In the turning floor over a robot's pit, a slot lets the arm through, and this member closes the floor frame across the slot's front end. Take as datum the side face of the steel girder on the slot's right, at the level of the frame's top. A box beam 40 wide and 80 high ends square against the member between 444 and 484 mm to the left. The girder's end is 74 high, with its top 6 below the frame's. Floor plates lie on top. Under them runs a ring plate 6 mm thick, from a radius of 851 outward; its centre is 432 to the left and 784 behind the member's front face. A swinging guard, with the pad on it, comes within 17 mm of that front face from behind. A person of 120 kg may stand at the slot's edge. The frame is indoors and painted; ten are built a year.

The guard leaves under 17 mm from front to back, so a box section is out and a flat bar on edge fits. I cut it by laser from 12 mm S235, which welds to the girder and the beam without preparation. It is 484 long and 80 high, as deep as the box beam, so that this joint can be welded over its full height.

Over the free span of 444 mm a person gives 1,177 x 444 / 4 = 131 N m. On 12 x 80² / 6 = 12,800 mm³ that is 10 MPa, and the bar itself bends by about 0.02 mm.

The ring plate would foul the right end. The top therefore steps down by 6 mm over the last 109 mm, which starts 3 mm inside the ring's edge. The laser cuts the step with the outline. The bar has no holes, and is painted with the welded frame.

CAD program (build123d, mm):

```python
"""Sill, drawn flat: x runs to the right from the ring's centre, y up from the pit floor, and z from the front face to the rear. The brief's datum is at x = 432, y = 619."""

import math
from build123d import *

DECK = 625  # room floor above the pit floor
Z = Vector(0, 0, 1)
RING_BACK = -12
BEAM_WIDE = 40
BEAM_HIGH = 80
PLATE_THICK = 6
BEAM_TOP = DECK - PLATE_THICK
RING_INNER = 851
INNER_X = RING_BACK - BEAM_WIDE / 2
SLOT = (192, 404, 772, 164)  # edges of the arm's slot, from the ring's centre: left, right, front and rear
SLOT_BEAM_AT = (204, 140)
GIRDER_X = 432
GIRDER_THICK = 12
RING_STEP = RING_INNER - 3
GIRDER_ENDS = (SLOT_BEAM_AT[1] + BEAM_WIDE / 2, SLOT[2] + GIRDER_THICK)


def outline(corners):
    """A face from corners (x, y, radius), or a disc from (x, y, diameter)."""
    if not isinstance(corners, list):
        return Face(Wire.make_circle(corners[2] / 2, Plane((corners[0], corners[1], 0))))
    points, edges, ends = [Vector(*c[:2]) for c in corners], [], []
    for k, p in enumerate(points):
        r = corners[k][2] if len(corners[k]) > 2 else 0
        a, b = (points[k - 1] - p).normalized(), (points[(k + 1) % len(points)] - p).normalized()
        half = math.radians(a.get_angle(b)) / 2
        ends.append((p + a * (r / math.tan(half)), p + (a + b).normalized() * (r / math.sin(half) - r), p + b * (r / math.tan(half))) if r else (p, None, p))
    for k, (start, middle, end) in enumerate(ends):
        if (start - ends[k - 1][2]).length > 1e-6:
            edges.append(Edge.make_line(ends[k - 1][2], start))
        if middle is not None:
            edges.append(Edge.make_three_point_arc(start, middle, end))
    return Face(Wire(edges))


def under_ring(end, side):
    """The end of a flat bar, whose top steps down to pass under the deck ring."""
    step, low = math.floor(math.sqrt(RING_STEP ** 2 - side ** 2)), BEAM_TOP - PLATE_THICK
    return [(end, BEAM_TOP - BEAM_HIGH), (end, low), (step, low), (step, BEAM_TOP)]


left = INNER_X - BEAM_WIDE / 2
with BuildPart() as sill:
    extrude(outline([(left, BEAM_TOP), (left, BEAM_TOP - BEAM_HIGH), *under_ring(GIRDER_X, GIRDER_ENDS[1])]), GIRDER_THICK, dir=Z)

result = sill.part
```
